The moving plate of a camera slider joins guide, belt drive and camera. Datum: underside, y from the rail's middle, x along the rail.

- Four bearing blocks below, 29 × 26, centred at x ±24.5, covering y ±10.5 to ±36.5. Each hangs on one M6 screw, at (±16.5, ±30), must not turn, and must square itself on the rail.
- Drive pulley's bearing, 21 × 5, from below at (0, -81). The gearmotor's pilot, 15 across and 3 long, enters from above on the same axis.
- Gearmotor on top, 72 × 70, centred at (0, -71), with 4.2 mm corner holes at x ±31, y -40.5 and -101.5. Torque 4.8 N m at worst; lifts off without a tool.
- Idler axles below at (±25.5, -59.2): 12 mm spigots 2.5 long, M5 screws from above, up to 670 N each.
- Camera stud 3/8-16 at (0, 0); payload 25 N, 60 mm off axis.
- Dry outdoor use; 100 a year.

Three shafts must stand parallel for the belt to run true, so their seats need to be cut together. I mill the plate from aluminium 6061-T6, with outline, bearing seat, spigot seats and block seats all from the underside in one set-up.

It is 82 × 152 and 9.5 thick. That depth takes the 5 mm bearing, 1 mm of relief over its inner ring, and 3.5 mm for the pilot. The bearing seat is 20.98, a light press.

Two recesses, 29.2 wide and 1.5 deep, keep the 29 mm blocks from turning. The 0.2 play lets each block settle before its screw is tightened. Under the sunk M6 heads 4.4 mm remain.

Two pins, 87 mm apart across the gearmotor's corners, take its torque with 4.8 / 0.087 = 55 N each. A third corner has an M4 thread for hand tightening. The idler screws are sunk 3.2 deep because the gearmotor covers them. Powder coat protects the rest, with seats and threads masked.

CAD program (CadQuery, mm):

```python
"""Carriage plate."""

import cadquery as cq

SIDES = (-1, 1)
EDGE = 0.3  # lead-in on bores
PRESS = 0.02  # a pressed shaft is this much over its bore
CLEAR = {3: 3.4, 4: 4.5, 5: 5.5, 6: 6.6}  # clearance holes for metric screws
UNC_3_8 = 9.525
BEAD_Y = 20
BELT_Y = -43
BELT_BACK = 1.17
PLATE_W, PLATE_FRONT, PLATE_BACK, PLATE_T, PLATE_R, PLATE_EDGE = 82, -110, 42, 9.5, 3, 0.5
BLOCK_L = 29
BLOCK_HOLE_PITCH = 16
BLOCK_HOLE_OUT = 10
SEAT_DEPTH, SEAT_PLAY, SEAT_LIP, SEAT_W, POCKET_R = 1.5, 0.2, 2, 81, 3.5
BLOCK_X = (PLATE_W - BLOCK_L) / 2 - SEAT_LIP
BLOCK_SCREWS = [(s * (BLOCK_X - BLOCK_HOLE_PITCH / 2), t * (BEAD_Y + BLOCK_HOLE_OUT)) for s in SIDES for t in SIDES]
BLOCK_BORE_D, BLOCK_BORE_DEPTH = 11.5, 3.6
OUTPUT_Y = -81
BOX_MID = 10
BOSS_D = 15
CORNER_X = 31
CORNER_Y = 30.5
CORNERS = [(s * CORNER_X, BOX_MID + t * CORNER_Y) for s in SIDES for t in SIDES]
THUMB_CORNER, PIN_CORNERS = CORNERS[0], CORNERS[1:3]
PIN_D = 4
PIN_DEPTH = 6.5
PIN_DRILL = 3.8
PIN_DRILL_DEPTH = 7.1
PILOT_SEAT_D = BOSS_D + 0.1
BEARING_BORE = 12
BEARING_D = 21
BEARING_W = 5
RELIEF_D = 18.5
RELIEF_DEPTH = BEARING_W + 1
IDLER_D = 30
AXLE_SEAT_DEPTH = 3
AXLE_BORE_D, AXLE_BORE_DEPTH = 10.5, 3.2  # the upper screw heads lie under the gearmotor
IDLER_R = IDLER_D / 2 + BELT_BACK
IDLER_X, IDLER_Y = 25.5, BELT_Y - IDLER_R
IDLER_AXES = [(s * IDLER_X, IDLER_Y) for s in SIDES]


def rims(part, diameter):
    """The circular edges of that diameter, from the lowest up."""
    circles = part.edges("%CIRCLE").filter(lambda e: abs(2 * e.radius() - diameter) < 1e-3)
    return circles.sort(lambda e: e.Center().z).vals()


def on_plate(point):
    """A place on the gearbox, in the carriage's coordinates."""
    return point[0], point[1] + OUTPUT_Y


block_seats = (
    cq.Workplane("XY")
    .pushPoints([(s * BLOCK_X, 0) for s in SIDES])
    .box(BLOCK_L + SEAT_PLAY, SEAT_W, SEAT_DEPTH, centered=(True, True, False))
    .edges("|Z")
    .fillet(POCKET_R)
)

plate = (
    cq.Workplane("XY")
    .center(0, (PLATE_FRONT + PLATE_BACK) / 2)
    .rect(PLATE_W, PLATE_BACK - PLATE_FRONT)
    .extrude(PLATE_T)
    .edges("|Z")
    .fillet(PLATE_R)
    .faces("|Z")
    .edges()
    .chamfer(PLATE_EDGE)
    .cut(block_seats)
)

plate = (
    plate.copyWorkplane(cq.Workplane("XY", origin=(0, 0, PLATE_T)))
    .pushPoints([(0, 0)])
    .hole(UNC_3_8)  # head stud
    .pushPoints(BLOCK_SCREWS)
    .cboreHole(CLEAR[6], BLOCK_BORE_D, BLOCK_BORE_DEPTH)
    .pushPoints(IDLER_AXES)
    .cboreHole(CLEAR[5], AXLE_BORE_D, AXLE_BORE_DEPTH)
    .pushPoints([on_plate(p) for p in PIN_CORNERS])  # each pin stops on the step that the reamer leaves
    .cboreHole(PIN_DRILL, PIN_D - PRESS, PIN_DEPTH, PIN_DRILL_DEPTH)
    .pushPoints([on_plate(THUMB_CORNER)])
    .hole(4)
    .pushPoints([(0, OUTPUT_Y)])
    .hole(PILOT_SEAT_D)
)

# seats of the pulley's bearing and the gearmotor's pilot, in line
plate = (
    plate.copyWorkplane(cq.Workplane("XY"))
    .pushPoints([(0, OUTPUT_Y)])
    .circle(RELIEF_D / 2)
    .cutBlind(RELIEF_DEPTH)
    .pushPoints([(0, OUTPUT_Y)])
    .circle((BEARING_D - PRESS) / 2)
    .cutBlind(BEARING_W)
    .pushPoints(IDLER_AXES)
    .circle(BEARING_BORE / 2)
    .cutBlind(AXLE_SEAT_DEPTH)
)

lead_ins = [
    rims(plate, BEARING_D - PRESS)[0],
    rims(plate, PILOT_SEAT_D)[-1],
    *rims(plate, BEARING_BORE)[:2],
    *rims(plate, PIN_D - PRESS)[-2:],
]
result = plate.newObject(lead_ins).chamfer(EDGE)
```
